This part forms the back and the left side of an operator console's body, 236 mm wide, 220 mm deep and 578 mm high between a floor tray and a deck; the front is a door, and the right side is a separate wall. Two Ø7 cables come in through the back in M16 glands, whose nuts measure 22 mm across flats, and students' pushes on the console's top reach the lower edge as a moment of about 260 N m. We make 60 a year, on a press brake that can't fold a deep, narrow U.

Back and both sides from one sheet would be a U 220 mm deep and only 236 mm wide, which the brake can't close. One fold it can make, so this is an L: the back and one side from 2 mm S235, bent at R2 inside. The right wall is then welded to its free edge.

The fold gives the body one corner with no weld to grind, and it keeps back and side square to each other during welding.

The push is no trouble for the sheet. The door carries none of it, so back and sides bend as a U that is open at the front, with a second moment of area of 7.16 x 10^6 mm4 about an axis 72 mm from the back. The sides' front edges lie 148 mm from that axis and see the most: 260,000 x 148 / (7.16 x 10^6) = 5.4 MPa. A free edge of this sheet would buckle at about 11 MPa.

Two Ø16.5 holes take the glands, one above the other, 491 and 527 mm above the lower edge and 58 mm from the free edge. Their 36 mm pitch leaves 10 mm between the nuts' corners for a spanner.

CAD program (FreeCAD, mm):

```python
"""Console shell. The origin is the middle of the back's outer face; x points to the left side, y up and z out to the rear."""

import math

import FreeCAD as App
import Part
from FreeCAD import Vector

GLAND_FOR = {4: 12, 5: 12, 7: 16, 10: 20, 12: 20, 14: 25, 18: 32}  # by the cable's diameter
GLANDS = {"earth": (4, Vector(32, 125, 0)), "door": (5, Vector(62, 116, 0)), "motor": (18, Vector(125, 96, 0)), "stop": (7, Vector(78, 80, 0)), "panel": (7, Vector(50, 64, 0)),  # by cable: its diameter, and its place in the control cabinet's floor; only the diameters of "stop" and "panel" are used here
          "encoder": (14, Vector(120, 48, 0)), "feeder": (10, Vector(72, 30, 0)), "mains": (12, Vector(125, 6, 0)), "light": (5, Vector(85, -14, 0))}
CONSOLE = (236, 220, 765)
CONSOLE_SILL = 163
CONSOLE_CAP = 22
CONSOLE_T = 2


def drill(shape, at, d, depth):
    """A hole down from a point."""
    return shape.cut(Part.makeCylinder(d / 2, depth, at, Vector(0, 0, -1)))


def angle_sheet(w, depth, t, length, r):
    """An L of sheet with its corner on the y axis, one leg toward -x and one toward -z."""
    def point(x, z):
        return Vector(x, -length / 2, z)

    c = -t - r
    outer = c + (r + t) * math.sqrt(0.5)
    inner = c + r * math.sqrt(0.5)
    outline = Part.Wire([
        Part.makePolygon([point(c, 0), point(-w, 0), point(-w, -t), point(c, -t)]).Edges[0],
        Part.makePolygon([point(-w, 0), point(-w, -t)]).Edges[0],
        Part.makePolygon([point(-w, -t), point(c, -t)]).Edges[0],
        Part.Arc(point(c, -t), point(inner, inner), point(-t, c)).toShape(),
        Part.LineSegment(point(-t, c), point(-t, -depth)).toShape(),
        Part.LineSegment(point(-t, -depth), point(0, -depth)).toShape(),
        Part.LineSegment(point(0, -depth), point(0, c)).toShape(),
        Part.Arc(point(0, c), point(outer, outer), point(c, 0)).toShape(),
    ])
    return Part.Face(outline).extrude(Vector(0, length, 0))


CONSOLE_DECK = CONSOLE[2] - CONSOLE_CAP - CONSOLE_T
CONSOLE_GLANDS = {"stop": Vector(-60, 202, 0), "panel": Vector(-60, 238, 0)}

shell = angle_sheet(CONSOLE[0], CONSOLE[1], CONSOLE_T, CONSOLE_DECK - CONSOLE_SILL, CONSOLE_T)
shell.translate(Vector(CONSOLE[0] / 2, 0, 0))
for name, at in CONSOLE_GLANDS.items():
    shell = drill(shell, at, GLAND_FOR[GLANDS[name][0]] + 0.5, CONSOLE_T)

result = shell
Part.show(result)
```
